The shoulder of a small robot arm turns between two posts on a turntable, and this post takes the motor's torque, up to 0.18 N m either way. The shoulder axis, the datum, is 40 mm above the turntable's top. The turntable is 3 mm thick and has slots of 4.6 x 3.2 mm centred 8.3 mm to either side of the post's centreline, with a 3.2 mm hole between them. The servo's lever lies on the post's outer face and points down. Its 7.2 mm hub reaches 2.7 mm into the post, it has 1.2 mm pilot holes 9 and 14 mm below the axis, and it ends 17 mm below. We need 3,000 a year, for pupils to assemble.

Torque has to get from a small plastic lever into the post without loosening. Two screws alone, 5 mm apart, would each see 180 / 5 = 36 N. I therefore bore the hub hole to 7.5 mm, close round the 7.2 mm hub, so that the hub takes the reaction. The screws have play in their holes, and the outer one meets its hole first, so it may bear 180 / 14, about 13 N, alone. Both pass through 2.2 mm holes and cut their thread in the lever.

The post is laser-cut 3 mm acrylic, 21 mm wide with a round top. Two 4.4 mm tabs at its outer edges fit the turntable's slots. Between them an M3 screw from below meets a nut held in the plate. The post stands on the turntable only between the slots, out to 8.3 - 2.3 = 6 mm from that screw. At full torque it tries to tip over there, and the screw pulls with 180 / 6 = 30 N.

A further 2.2 mm hole continues the row 19 mm below the axis.

CAD program (OpenSCAD, mm):

```openscad
// Right upright.

$fn = 96;

T = 3;
LEAD_IN = 0.5;  // radius on the corners of tabs
M3_HOLE = 3.2;
M2_HOLE = 2.2;
NUT_SEAT = 2.5;  // from a plate's edge to its captive nut
NUT_POCKET_W = 5.7;  // ISO 4032 M3
NUT_POCKET_H = 2.6;
SCREW_SLOT_DEPTH = 8;
UPRIGHT_H = 40;
UPRIGHT_W = 21;
UPRIGHT_TAB_L = 4.4;
UPRIGHT_SPARE_R = 19;
HORN_HUB_D = 7.2;
HORN_SCREW_RS = [9, 14];
HUB_HOLE = HORN_HUB_D + 0.3;  // the hub centres its plate, and shares the torque with the screws
eps = 0.01;

module rounded_square(size, r) {
    offset(r) offset(delta = -r) square(size);
}

// A screw slot crossed by a nut pocket, running in from an edge along +y.
module nut_slot() {
    translate([-M3_HOLE / 2, -eps])
        square([M3_HOLE, SCREW_SLOT_DEPTH + eps]);
    translate([-NUT_POCKET_W / 2, NUT_SEAT])
        rounded_square([NUT_POCKET_W, NUT_POCKET_H], 0.2);
}

// Holes for the hub and screws of a horn that points along +x.
module horn_holes() {
    circle(d = HUB_HOLE);
    for (r = HORN_SCREW_RS)
        translate([r, 0]) circle(d = M2_HOLE);
}

// A tab at the foot, with its inner end buried in the post.
module tab() {
    root = 2 * LEAD_IN;
    translate([UPRIGHT_H - root, UPRIGHT_W / 2 - UPRIGHT_TAB_L])
        rounded_square([T + root, UPRIGHT_TAB_L], LEAD_IN);
}

// Outline of an upright: the shoulder axis is the origin, and the foot lies at +x.
module upright() {
    difference() {
        union() {
            circle(d = UPRIGHT_W);
            translate([0, -UPRIGHT_W / 2]) square([UPRIGHT_H, UPRIGHT_W]);
            tab();
            mirror([0, 1]) tab();
        }
        translate([UPRIGHT_H, 0]) rotate(90) nut_slot();
    }
}

linear_extrude(T)
    difference() {
        upright();
        horn_holes();
        translate([UPRIGHT_SPARE_R, 0]) circle(d = M2_HOLE);
    }
```
